- A finger grip on the end of a toy car's gear shaft. With it a child pushes the shaft into the frame, later turns the gears by hand, and is kept off the cut wire end.
- The shaft is plain wire, 1.974 to 2.000 mm thick. It ends 7.1 mm outside the frame plate.
- The shaft can drift 0.6 mm inward and 0.3 mm outward; the grip must not hold it back.
- A wheel turns 14 mm outside the plate, overlapping the shaft in side view, and can come 0.6 mm closer.
- Pushing the shaft home takes roughly 65 to 90 N.
- It goes on by hand, without glue.
- 10,000 a year, from a tool without side slides.

The grip has to take a push, so its bore is blind. The wire bottoms after 6.5 mm, and 2 mm of solid end stands between it and the finger. With the wire bottomed, the inner face sits 0.6 mm off the plate, which just allows the shaft's inward drift.

The end is too small to push on with a bare finger: 90 N on 3.2 mm across is about 11 N/mm², several times what a fingertip bears without pain. So the child lays a flat block over the end and pushes on that. I ask the kit's designer to pack one in beech, which the end hardly dents, 20 mm square and 10 mm thick. It spreads the 90 N over 400 mm², about 0.2 N/mm² on the hand. The shaft goes in before the wheels do, so the block has room.

I mould it in polypropylene, which gives enough to be pressed on by hand. The bore guides the wire at 2.1 mm and grips it only over the last 1.5 mm, at 1.9 mm.

A flange 5.4 mm across and 2.5 mm wide gives the fingers an edge to turn. From there the neck tapers from 4 to 3.2 mm, which also lets it leave the mould. At 8.5 mm long it ends about 4.9 mm short of the wheel, or 4 mm when both drift toward each other. The outer edges are rounded by 0.3 mm.

CAD program (CadQuery, mm):

```python
"""Sleeve. z = 0 is its inner face, 0.6 mm off the frame plate; z points outward, away from the plate."""

import math
import cadquery as cq

PRESS_BORE = 1.9  # in polypropylene, 0.1 tight on the 2 mm shaft
GUIDE_BORE = 2.1  # leads the shaft up to the land
LAND = 1.5
LEAD_IN = 0.3  # at the bore's mouth and just before the land; also rounds the outer edges
SLEEVE_LENGTH, SLEEVE_FLANGE_D, SLEEVE_FLANGE_W = 8.5, 5.4, 2.5
SLEEVE_NECK_D, SLEEVE_TIP_D = 4, 3.2  # the tip is pushed through a flat block, not with a bare finger
SLEEVE_BORE_DEPTH = 6.5


def hub_bore(diameter, mouth, depth, land):
    """A guide bore from z = mouth, which narrows to the press diameter for the last of its depth."""
    way = math.copysign(1, depth)
    end, r, guide_r = mouth + depth, diameter / 2, GUIDE_BORE / 2
    step = end - way * (land + LEAD_IN)
    return (
        cq.Workplane("XZ")
        .polyline([
            (0, mouth), (guide_r + LEAD_IN, mouth), (guide_r, mouth + way * LEAD_IN),
            (guide_r, step), (r, end - way * land), (r, end), (0, end),
        ])
        .close()
        .revolve(360, (0, 0), (0, 1))
    )


flange_r = SLEEVE_FLANGE_D / 2
sleeve = (
    cq.Workplane("XZ")
    .polyline([
        (0, 0), (flange_r, 0), (flange_r, SLEEVE_FLANGE_W), (SLEEVE_NECK_D / 2, SLEEVE_FLANGE_W),
        (SLEEVE_TIP_D / 2, SLEEVE_LENGTH), (0, SLEEVE_LENGTH),
    ])
    .close()
    .revolve(360, (0, 0), (0, 1))
)
sleeve = sleeve.edges("%CIRCLE").edges(cq.selectors.RadiusNthSelector(-1)).edges(">Z").fillet(LEAD_IN)
sleeve = sleeve.faces(">Z").edges().fillet(LEAD_IN)

result = sleeve.cut(hub_bore(PRESS_BORE, 0, SLEEVE_BORE_DEPTH, LAND))
```
